- Closes the right side of a kitchen machine's head and carries its mains switch and breaker.
- Datum: on the frame's outer face, at the seam with the removable front cover and the cover's lower edge; y rearward, z up.
- Frame: M4 threads at (y -12, z 104), (-12, 344) and (241, 259). Openings centred behind the switch, 34.7 high by 28 mm, and behind the breaker, 18 mm across, let their bodies through.
- Front cover: ends 0.6 mm ahead of the seam, 15 mm proud of the frame. It hides whatever lies flat on the frame ahead of the seam. A finger must be able to grip its rear edge.
- Switch: snaps into a 3 mm panel at (31, 328), cut-out 28.7 high by 22 mm, rim 2.2 mm.
- Breaker: snaps into a 12 mm hole in a 3 mm panel at (241, 241); its button stands 11 mm out.
- Height available: z = -8 to 383.
- Splashes, wiping; live parts behind. 300 a year.

Live parts clip straight into this cover, so the plastic is flame-retardant ABS V0. It is moulded as a 3 mm shell, 15 mm deep to meet the front cover's face. The walls taper by 1° and every recess and hole opens along the same direction, so the mould needs no side cores.

A flat tongue reaches 23 mm ahead of the seam and takes two of the screws, which the front cover then hides. The third sits in an oval recess 12 mm deep, whose 3 mm floor rests on the frame. The breaker shares that recess, and its 11 mm button stays 1 mm below the outer face, safe from knocks.

The switch sits in a dish 2.5 mm deep, enough to sink its 2.2 mm rim.

At the seam, an open dish 21 mm long, 44 mm high and 6 mm deep bares the front cover's edge for a finger.

The model, in CadQuery:

```python
"""Right cover.

The origin is the machine's: on the bench, under the middle of the base's front face. The brief's datum lies at (140, 223, 131).
"""

import math
import cadquery as cq

RELIEF = 0.5  # the switch's opening is cut this far past its dish's floor
CLEAR = {3: 3.4, 4: 4.5, 5: 5.5, 6: 6.6, 8: 9}
HEAD_X, HEAD_Y, HEAD_Z, SEAM_Y = 155, (135, 508), (131, 512), 223
WALL = 3
SIDE_R, TONGUE_Y = 6, 200
FINGER_AT, FINGER, FINGER_DEEP = (226, 372), (36, 44), 6  # it runs through the seam and bares the front cover's edge
SWITCH_AT, SWITCH_DISH, SWITCH_DEEP, SWITCH_CUT = (254, 459), (36, 50), 2.5, (22, 28.7)
OVAL_AT, OVAL, BREAKER_Z, BREAKER_D = (464, 365), (36, 80), 372, 12
SIDE_SCREWS = [(211, 235), (211, 475), (464, 390)]
FRAME_X = 140

# Recesses of a side cover: middle, size, corner radius, depth.
DISHES = [
    (FINGER_AT, FINGER, 10, FINGER_DEEP),
    (OVAL_AT, OVAL, 17, HEAD_X - FRAME_X - WALL),
    (SWITCH_AT, SWITCH_DISH, 14, SWITCH_DEEP),
]


def rounded(size, radius, grow=0):
    return cq.Sketch().rect(size[0] + 2 * grow, size[1] + 2 * grow).vertices().fillet(radius + grow).reset()


def lean(degrees, length):
    return length * math.tan(math.radians(degrees))


def side_outline(grow):
    width, height = HEAD_Y[1] - SEAM_Y, HEAD_Z[1] - HEAD_Z[0]
    return (
        cq.Sketch()
        .rect(width + 2 * grow, height + 2 * grow)
        .vertices("<X")
        .fillet(4 + grow)
        .reset()
        .vertices(">X")
        .fillet(SIDE_R + grow)
        .reset()
    )


def side_body(inset):
    """A side cover as a solid, drawn as the right one; with the wall as inset, the room behind it."""
    face = HEAD_X - inset
    middle = (FRAME_X, (SEAM_Y + HEAD_Y[1]) / 2, sum(HEAD_Z) / 2)
    body = cq.Workplane("YZ", origin=middle).placeSketch(side_outline(-inset)).extrude(face - FRAME_X, taper=1)
    if not inset:
        body = body.faces(">X").edges().fillet(2)
    for at, size, radius, deep in DISHES:
        grow = 0.7 * inset
        floor = rounded(size, radius, grow - lean(20, deep))
        rim = rounded(size, radius, grow).moved(cq.Location(cq.Vector(0, 0, deep)))
        dish = cq.Workplane("YZ", origin=(face - deep, *at)).placeSketch(floor, rim).loft(ruled=True)
        body = body.cut(dish)
    return body


def side_tongue():
    """The step that lies on the frame under the front cover."""
    low, top = HEAD_Z[0] + 10, HEAD_Z[1] - 24
    return (
        cq.Workplane("XY", origin=(FRAME_X, TONGUE_Y, low))
        .box(WALL, SEAM_Y + 1 - TONGUE_Y, top - low, centered=False)
        .edges("|X and <Y")
        .fillet(4)
    )


screws = cq.Workplane("YZ", origin=(FRAME_X, 0, 0)).pushPoints(SIDE_SCREWS).circle(CLEAR[4] / 2).extrude(WALL)
breaker = cq.Workplane("YZ", origin=(FRAME_X, OVAL_AT[0], BREAKER_Z)).circle(BREAKER_D / 2).extrude(WALL)
switch = (
    cq.Workplane("YZ", origin=(HEAD_X - SWITCH_DEEP - WALL, *SWITCH_AT))
    .placeSketch(rounded(SWITCH_CUT, 0.3))
    .extrude(WALL + RELIEF)
)

cover = (
    side_body(0)
    .union(side_tongue())
    .cut(side_body(WALL))
    .cut(screws)
    .cut(switch)
    .cut(breaker)
)

result = cover
```
